Round the nose of a six-port cage, 85.75 x 9.45 mm with ports 14.25 apart, a springy conductive collar must touch a panel opening of 86.5 x 10.4, centred on the nose and 3 to 4.5 behind the mouths; this is the half on the latch side, and it meets the other half at mid-height on each end. In every port a latch 6 wide runs from the mouth to 8.8 behind it, flares outward at its tip and swings out 0.93 at 2.3, where the panel is relieved 7 wide and 0.6 deep. Behind the nose, folded tabs 0.9 wide at 8.5 hold the collar down between ports, a bridge 1.3 wide at 9 leaves 0.1 over each side wall, and other parts begin at 9.4 on the sides' outer corners; 100,000 a year, from -40 to +85 °C. The collar slides on from the front and is then laser welded to the cage along its front edge and on its ends; its rear edge stays free to slide under the tabs.

The panel leaves 0.475 above the nose and 0.375 beside it, so the contact has to be thin and springy. Phosphor bronze foil, 0.05 thick and nickel plated, is slit and formed in a progressive die.

Arched fingers stand 0.64 proud on the long face and 0.56 on the ends, which gives a squeeze of 0.17 to 0.18. They hang on a front band, and their tails are free to slide 0.4 on the cage as the arch flattens.

A finger on the front band would tie the latch down. The one over each latch therefore hangs on the rear band by a neck 1.5 wide and lifts alone, and the front band is cut away over a width of 7.5 for the latch's lip. This finger doesn't touch the relieved panel at rest.

The rear band is notched for the folded tabs. An ear on each end slips under the bridge.

The model, in FreeCAD:

```python
"""Bottom EMI spring."""

import math

import FreeCAD as App
import Part
from FreeCAD import Vector

PORTS = 6
PORT_W = 14
PORT_H = 8.95
T, FOIL = 0.25, 0.05  # walls; EMI springs
BEND_R = 2 * T  # the least that spring bronze bears
PITCH = PORT_W + T
PORT_Y = [(i - (PORTS - 1) / 2) * PITCH for i in range(PORTS)]
DIVIDER_Y = [y + PITCH / 2 for y in PORT_Y[:-1]]
WALL_Y = PORTS * PITCH / 2  # middle of a side wall
HALF_W = WALL_Y + T / 2
EDGE_Z = T + PORT_H  # edge of the walls, under the bottom plate
HEIGHT = EDGE_Z + T
PLAY, END_PLAY = 0.05, 0.1  # beside a tab in its slot, and at its ends
SLOT_W = T + 2 * PLAY
THROUGH = 20  # depth of cuts that go right through
FRONT_TAB_X, FRONT_TAB_W = 8.5, 0.9
BRIDGE_X, BRIDGE_W, BRIDGE_L = 9, 1.3, 4.6
BEZEL_W, BEZEL_H, SQUEEZE = 86.5, 10.4, 0.18
FOIL_R, SPRING_L, SEAM = 0.15, 9.25, 0.2
FINGER_ROOT, RAMP_X, KNEE_X, CREST_X, TAIL_X = 1, 1.6, 2.4, 4, 5.7
ARCH_H, SIDE_ARCH_H = (BEZEL_H - HEIGHT) / 2 + SQUEEZE, BEZEL_W / 2 - HALF_W + SQUEEZE
FINGER_PATH, SIDE_FINGER_PATH = ([(FINGER_ROOT, 0), (RAMP_X, 0), (KNEE_X, h * 2 / 3), (CREST_X, h), (TAIL_X, 0), (end, 0)]
                                 for h, end in ((ARCH_H, 6.1), (SIDE_ARCH_H, 7)))
ARCH_RADII = [0.3, 1.5, 2.5, 0.4]
BAY_W, BAY_END, SIDE_BAY_W, SIDE_BAY_END, SIDE_BAY_Z = 13.5, 6.5, 3.7, 7.4, 2.4
FINGER_GAP, SLIT_W, SLIT_Y, MID_SLIT_X = 0.1, 0.3, 3.3, (3.2, 5.3)
MOUTH_NOTCH_W, MOUTH_NOTCH_L = 7.5, 1.5
RIDER_PATH, RIDER_RADII = [(BAY_END, 0), *FINGER_PATH[-2:0:-1]], ARCH_RADII[:0:-1]
RIDER_W, RIDER_NECK_W = 2 * SLIT_Y - SLIT_W, 1.5
EAR_W, EAR_END, EAR_R = 1.65, 11.6, 1.2


def through_cut(x0, x1, y0, y1):
    """A block given by its limits in x and y, to cut right through."""
    return Part.makeBox(x1 - x0, y1 - y0, 2 * THROUGH, Vector(x0, y0, -THROUGH))


def bent_strip(path, radii, width):
    """A strip whose middle follows the path in x and y, with these inside radii; its width is centred on z = 0."""
    half = FOIL / 2
    points = [Vector(x, y, 0) for x, y in path]
    ways = [(b - a).normalize() for a, b in zip(points, points[1:])]
    normals = [Vector(-w.y, w.x, 0) for w in ways]
    bends = []
    for p, n0, n1, r in zip(points[1:], normals, normals[1:], radii):
        reach = math.copysign(r + half, n0.cross(n1).z)  # to the centre, positive on the left
        centre = p + (n0 + n1) * (reach / (1 + n0.dot(n1)))
        bends.append((centre, reach, (n0, (n0 + n1).normalize(), n1)))

    # along the left side, then back along the right
    start, end = points[0], points[-1]
    first, last = normals[0] * half, normals[-1] * half
    stops = [[start + first]]
    for centre, reach, spokes in bends:
        stops.append([centre + n * (half - reach) for n in spokes])
    stops += [[end + last], [end - last]]
    for centre, reach, spokes in reversed(bends):
        stops.append([centre + n * (-half - reach) for n in reversed(spokes)])
    stops.append([start - first])

    edges = []
    for stop, following in zip(stops, stops[1:] + stops[:1]):
        if len(stop) == 3:
            edges.append(Part.Arc(*stop).toShape())
        edges.append(Part.LineSegment(stop[-1], following[0]).toShape())
    strip = Part.Face(Part.Wire(edges)).extrude(Vector(0, 0, width))
    return strip.translated(Vector(0, 0, -width / 2))


def finger_cuts(port):
    """Over the latch of one port, the notch for its lip and the room for the rider."""
    room = SLIT_Y + SLIT_W / 2
    return [
        through_cut(0, MOUTH_NOTCH_L, port - MOUTH_NOTCH_W / 2, port + MOUTH_NOTCH_W / 2),
        through_cut(0, BAY_END, port - room, port + room),
    ]


def rider_cuts():
    """The middle slit of the finger that rides on a latch, and the gaps beside its neck."""
    neck_x = FINGER_PATH[-1][0]
    return [
        through_cut(neck_x, BAY_END, RIDER_NECK_W / 2, SLIT_Y),
        through_cut(neck_x, BAY_END, -SLIT_Y, -RIDER_NECK_W / 2),
        through_cut(*MID_SLIT_X, -SLIT_W / 2, SLIT_W / 2),
    ]


def spring_band():
    """The long face of an EMI spring between its folds, with bays for the fingers and notches for the folded tabs."""
    flat, notch = HALF_W - FOIL_R, FRONT_TAB_X - FRONT_TAB_W / 2 - END_PLAY
    band = Part.makeBox(SPRING_L, 2 * flat, FOIL, Vector(0, -flat, 0))
    bays = [through_cut(FINGER_ROOT, BAY_END, y - BAY_W / 2, y + BAY_W / 2) for y in PORT_Y]
    notches = [through_cut(notch, SPRING_L, y - BEND_R, y + SLOT_W / 2) for y in DIVIDER_Y]
    return band.cut(bays + notches)


def spring_end():
    """An end of an EMI spring, below its long face; the ear goes under the bridge."""
    seam = HEIGHT / 2 - SEAM / 2
    step_x, step = BRIDGE_X - BRIDGE_W / 2 - END_PLAY, (HEIGHT - BRIDGE_L) / 2 - T
    ear_x, ear_z = EAR_END - EAR_R, seam - EAR_W + EAR_R  # centre of the round corner
    corners = [
        (EAR_END, ear_z),
        (EAR_END, seam),
        (0, seam),
        (0, FOIL_R),
        (SPRING_L, FOIL_R),
        (SPRING_L, step),
        (step_x, step),
        (step_x, seam - EAR_W),
        (ear_x, seam - EAR_W),
    ]
    points = [Vector(x, HALF_W, -depth) for x, depth in corners]
    middle = Vector(ear_x + EAR_R * math.sqrt(0.5), HALF_W, -ear_z + EAR_R * math.sqrt(0.5))
    round_corner = Part.Arc(points[-1], middle, points[0]).toShape()
    outline = Part.Wire(Part.makePolygon(points).Edges + [round_corner])
    bay = Part.makeBox(
        SIDE_BAY_END - FINGER_ROOT, FOIL, SIDE_BAY_W,
        Vector(FINGER_ROOT, HALF_W, -SIDE_BAY_Z - SIDE_BAY_W / 2),
    )
    return Part.Face(outline).extrude(Vector(0, FOIL, 0)).cut(bay)


y, z = HALF_W + FOIL / 2, FOIL / 2
rider = (
    bent_strip(RIDER_PATH, RIDER_RADII, RIDER_W)
    .rotated(Vector(0, 0, 0), Vector(1, 0, 0), 90)
    .cut(rider_cuts())
)
fingers = bent_strip(FINGER_PATH, ARCH_RADII, BAY_W - 2 * FINGER_GAP).rotated(
    Vector(0, 0, 0), Vector(1, 0, 0), 90
)

# the fold is drawn in y and z, and runs along x
leg = FOIL_R + FOIL
fold = bent_strip([(y - leg, z), (y, z), (y, z - leg)], [FOIL_R], SPRING_L)
fold.Placement = App.Placement(
    Vector(SPRING_L / 2, 0, 0), App.Rotation(Vector(1, 1, 1), 120)
).multiply(fold.Placement)
side_finger = bent_strip(
    SIDE_FINGER_PATH, ARCH_RADII, SIDE_BAY_W - 2 * FINGER_GAP
).translated(Vector(0, y, -SIDE_BAY_Z))
side = spring_end().multiFuse([fold, side_finger])
other_side = side.mirror(Vector(0, 0, 0), Vector(0, 1, 0))

spring = spring_band().multiFuse(
    [side, other_side] + [fingers.translated(Vector(0, port, z)) for port in PORT_Y]
)
spring = spring.cut([c for port in PORT_Y for c in finger_cuts(port)])
spring = spring.multiFuse([rider.translated(Vector(0, port, z)) for port in PORT_Y])

result = spring.removeSplitter()
Part.show(result)
```
